Four motor leads, with plugs up to 28 mm across, pass through the hollow middle of a robot's forearm joint. They must be kept from a gear that spins round them at up to 1,050 rpm, and the grease must be kept from them. The part is fixed to the joint's output, whose face is the datum. That has a 60 mm bore, an O-ring groove from 65 to 71 mm and four M6 threads on an 84 mm circle. Behind the face, the gear's bore is 59 mm, from 75 to 143 mm deep. A fixed lip seal for a 56 mm shaft sits at 146 to 154 mm. A plastic bushing, with a 45 mm opening and a 55 mm collar, is pressed into the tube's rear end to keep the leads off its rim. Space ends at 230 mm behind the face, and at 124 mm diameter in front. The output turns ±200° at 204°/s. Annual quantity: 300.

A seal lip rubs on this tube for the joint's whole life, so it is C45, turned from hollow bar, with the track induction-hardened and ground. 

The outside is 56 mm to suit the seal, which leaves 1.5 mm all round inside the gear. A 3 mm wall gives a 50 mm bore for the bushing, and the 28 mm plugs pass its 45 mm opening one after another. The tube reaches 172 mm behind the face, 18 mm past the seal, so the leads leave well clear of the lip. That end enters the seal first, so it has a smooth 20° taper from 56 down to 52 mm, 5.5 mm long. A 0.8 mm chamfer would start at 54.4 mm, about where the free lip stands, and could fold or cut it. The bore's edge is chamfered by only 0.3 mm, which leaves a face 0.7 mm wide for the bushing's collar. The bushing is pressed in after the tube has passed the seal, or its collar would meet the lip first.

Run-out at the seal depends on how the tube is centred. A spigot of 59.98 mm, 12 mm long, does that in the 60 mm bore. The flange, 98 mm across and 6 mm thick, covers the O-ring and takes four M6 screws.

The part in CadQuery (millimetres):

```python
"""Guard tube 4."""

import cadquery as cq

SLIDING = 0.02
LEAD = 0.8  # lead-in chamfer
CLEAR = 6.6  # for M6

# the reducer's carrier bore, and the tube's d, flange, bolt circle, length
bore = 60
d, flange, bolt_circle, length = 56, 98, 84, 172

TUBE_WALL = 3
TUBE_FLANGE = 6
TUBE_SPIGOT = 12
TUBE_TAPER = (52, 5.5)  # opens the seal's lip, so it is smooth and free of burrs: d at the rear end, length
TUBE_EDGE = 0.3  # chamfer of the bore at that end

# A spigot centres it in the carrier's bore; the seal's track is hardened.
r, (tip, taper) = d / 2 - TUBE_WALL, TUBE_TAPER
spigot = (bore - SLIDING) / 2
rim = flange / 2

guard_profile = [
    # the taper and the small edge take the place of the two chamfers at the rear end
    (tip / 2, -length),
    (d / 2, taper - length),
    (d / 2, -TUBE_SPIGOT),
    (spigot - LEAD, -TUBE_SPIGOT),
    (spigot, LEAD - TUBE_SPIGOT),
    (spigot, 0),
    (rim - LEAD, 0),
    (rim, LEAD),
    (rim, TUBE_FLANGE - LEAD),
    (rim - LEAD, TUBE_FLANGE),
    (r + LEAD, TUBE_FLANGE),
    (r, TUBE_FLANGE - LEAD),
    (r, TUBE_EDGE - length),
    (r + TUBE_EDGE, -length),
]

result = (
    cq.Workplane("XZ")
    .polyline(guard_profile)
    .close()
    .revolve(360, (0, 0, 0), (0, 1, 0))
    .faces(">Z")
    .workplane(origin=(0, 0, TUBE_FLANGE))
    .polarArray(bolt_circle / 2, 45, 360, 4)
    .hole(CLEAR)
)
```
